- First gear of a toy quadcopter's rotor drive. It sits on the motor and turns a crown gear at right angles, 4:1.
- Datum: the motor's front face, on its axis.
- Motor shaft: steel, 1.0 mm, 5 mm long. A nose 3 mm across stands 0.5 mm out of the face.
- Crown gear: acetal, 40 teeth, module 0.5, pressure angle 20 degrees. Its teeth lie 3.45 to 4.7 mm from the datum. Their tips are 2.35 mm from the motor's axis and their roots 3.45 mm.
- Torque 1.9 mN m at full throttle and half charge, and 2.3 mN m when the rotor is blocked; up to 32,000 rpm; light grease.
- It must stay on the shaft without glue.
- 400,000 a year.

A ratio of 4:1 against 40 teeth means 10 teeth, with a pitch radius of 2.5 mm. The peak tooth force is 2.3 / 2.5 = 0.92 N. Over 1.2 mm of face, with a form factor of about 0.3, that is 0.92 / (1.2 x 0.5 x 0.3) = 5 MPa, which a moulded plastic tooth bears. I choose nylon because it runs well against acetal.

So few teeth would have thin roots, so the profile is shifted by 0.3 module. The tip radius is 3.1 mm, which leaves 0.35 mm to the crown gear's roots.

The pinion is 3.8 mm long and sits 1.2 mm off the motor, clear of its nose; it ends level with the shaft. The bore is 0.96 mm, a press of 0.04 mm, with a lead-in at the motor's end.

There, too, a 0.8 mm shroud joins the teeth and backs them. Its rim takes the gate, so no tooth carries a scar.

CAD program (build123d, mm):

```python
"""Pinion. z = 0 is its end toward the motor, 1.2 mm out from the motor's front face; z runs toward the shaft's tip."""

import math
from build123d import *

MOTOR_SHAFT_D = 1
MODULE = 0.5
PINION_TEETH = 10
SHIFT = 0.3
PRESSURE_ANGLE = 20
BACKLASH = 0.05
PINION_TIP_R = 3.1
PINION_ROOT_R = 1.9
PINION_L = 3.8
PINION_GRIP = 0.04
SHROUD_T = 0.8
UP = (Align.CENTER, Align.CENTER, Align.MIN)


def turned(profile):
    """A solid of revolution about z, from (radius, z)."""
    return Solid.revolve(Face(Wire.make_polygon([(r, 0, z) for r, z in profile])), 360, Axis.Z)


pitch_r, alpha = MODULE * PINION_TEETH / 2, math.radians(PRESSURE_ANGLE)
base_r = pitch_r * math.cos(alpha)

def flank(r, tooth, side):
    roll = math.acos(min(1, base_r / r))
    half = (math.pi * MODULE / 2 + 2 * SHIFT * MODULE * math.tan(alpha) - BACKLASH) / (2 * pitch_r) + math.tan(alpha) - alpha - math.tan(roll) + roll
    angle = 2 * math.pi * (tooth + 0.5) / PINION_TEETH + side * half
    return r * math.cos(angle), r * math.sin(angle)

radii = [base_r + (PINION_TIP_R - base_r) * k / 4 for k in range(5)]
with BuildPart() as pinion:
    with BuildSketch() as teeth:
        with BuildLine():
            for tooth in range(PINION_TEETH):
                for side in (-1, 1):
                    Line(flank(PINION_ROOT_R, tooth, side), flank(base_r, tooth, side))
                    Spline(*[flank(r, tooth, side) for r in radii])
                Line(flank(PINION_TIP_R, tooth, -1), flank(PINION_TIP_R, tooth, 1))
                Line(flank(PINION_ROOT_R, tooth, 1), flank(PINION_ROOT_R, tooth + 1, -1))
        make_face()
        fillet(teeth.vertices().filter_by(lambda v: math.hypot(v.X, v.Y) < PINION_ROOT_R + 0.01), 0.3 * MODULE)
    extrude(amount=PINION_L)
    Cylinder(PINION_TIP_R + 0.05, SHROUD_T, align=UP)  # a shroud on the motor's side backs the teeth and takes the gate
    bore = (MOTOR_SHAFT_D - PINION_GRIP) / 2
    add(turned([(0, 0), (bore + 0.3, 0), (bore, 0.3), (bore, PINION_L), (0, PINION_L)]), mode=Mode.SUBTRACT)

result = pinion.part
```
